The suction fan of a small robot needs a cover that also carries its motor; 100,000 a year.

Datum: the motor's axis and the top rim of the fan's scroll; sizes in mm. The scroll's inside is a circle of radius 33.5 round (4, −1.5), with an outlet from x 18 to 37.5 that runs to y 41. Its walls are 2 thick. Screws of 2.9 go down through it, into the air duct below, at (−34.2, −15), (34.2, −29) and (−13.2, 31.6).

The motor, 28 across and 32 g, stands on top, with its face 4.0 above the rim. It has a centring boss, 6 across and 1.2 high, M2 threads at y ±8.5, and cooling openings of 5 at x ±8.5 that must be fed. The M2 screws' heads are 4 across and 1.6 high.

Inside, an impeller of 54 turns at 15,000 rpm. Its flat back runs 1.3 below the rim, and its hub, 5.4 across, rises 1.0 above the rim. Peak torque is 12 mN·m.

The cover has to seal the scroll and hold a motor true over a fast impeller. It is a 2 mm plate in the scroll's own outline, with three ears for the screws.

The screw heads are the problem. Under a flat plate they would hang 1.6 mm down, but the impeller's back runs only 1.3 mm below. So the middle steps up: a 30 mm disc on top, with a 25 mm recess below it, both 2 mm high. The motor then stands at 4 mm, the heads end 0.4 mm above the rim, and the impeller's hub has room.

A 6.1 mm hole centres the motor by its boss. Two 5 mm holes line up with its openings, so that the impeller draws cooling air through it.

The torque is tiny and the motor light, so ABS will do. The stepped plate comes out of a two-plate injection mould with no slides.

CAD program (OpenSCAD, mm):

```openscad
// Fan lid. The motor's axis is z; the scroll's top rim lies at z = 46.

$fn = 180;
eps = 0.01;

CLEAR = 3.2;
BOSS = 6.2;
MOTOR_SCREW = 8.5;
MOTOR_BOSS = 6;
DUCT_TOP = 35;
FAN_WALL = 2;
SCROLL_H = 9;
SCROLL_AT = [4, -1.5];
SCROLL_R = 33.5;
SPOUT_X = 18;
SPOUT_Y = 41;
FAN_SCREWS = [[-34.2, -15], [34.2, -29], [-13.2, 31.6]];
FAN_VENT = 5;
FAN_LID_Z = DUCT_TOP + FAN_WALL + SCROLL_H;
FAN_MOTOR_Z = FAN_LID_Z + 2 * FAN_WALL;

module discs(diameter, places = [[0, 0]]) {
    for (place = places)
        translate(place) circle(d = diameter);
}

module bar(start, end, width) {
    hull() discs(width, [start, end]);
}

module prism(start, end) {
    translate([0, 0, start]) linear_extrude(end - start) children();
}

module volute(grow = 0, end = SPOUT_Y) {
    translate(SCROLL_AT) circle(SCROLL_R + grow);
    translate([SPOUT_X - grow, SCROLL_AT.y])
        square([SCROLL_AT.x + SCROLL_R - SPOUT_X + 2 * grow, end - SCROLL_AT.y]);
}

module fan_ears() {
    for (place = FAN_SCREWS)
        bar(place, (place + SCROLL_AT * 0.2) * 0.8, BOSS + 0.2);
}

difference() {
    union() {
        prism(FAN_LID_Z, FAN_LID_Z + FAN_WALL) difference() {
            union() {
                volute(FAN_WALL);
                fan_ears();
            }
            discs(CLEAR, FAN_SCREWS);
        }
        prism(FAN_LID_Z, FAN_MOTOR_Z) discs(30);
    }
    prism(FAN_LID_Z - eps, FAN_LID_Z + FAN_WALL) discs(25);
    prism(FAN_LID_Z - eps, FAN_MOTOR_Z + eps) {
        discs(MOTOR_BOSS + 0.1);
        discs(2.2, [[0, MOTOR_SCREW], [0, -MOTOR_SCREW]]);
        discs(FAN_VENT, [[MOTOR_SCREW, 0], [-MOTOR_SCREW, 0]]);  // the impeller draws cooling air through the motor
    }
}
```
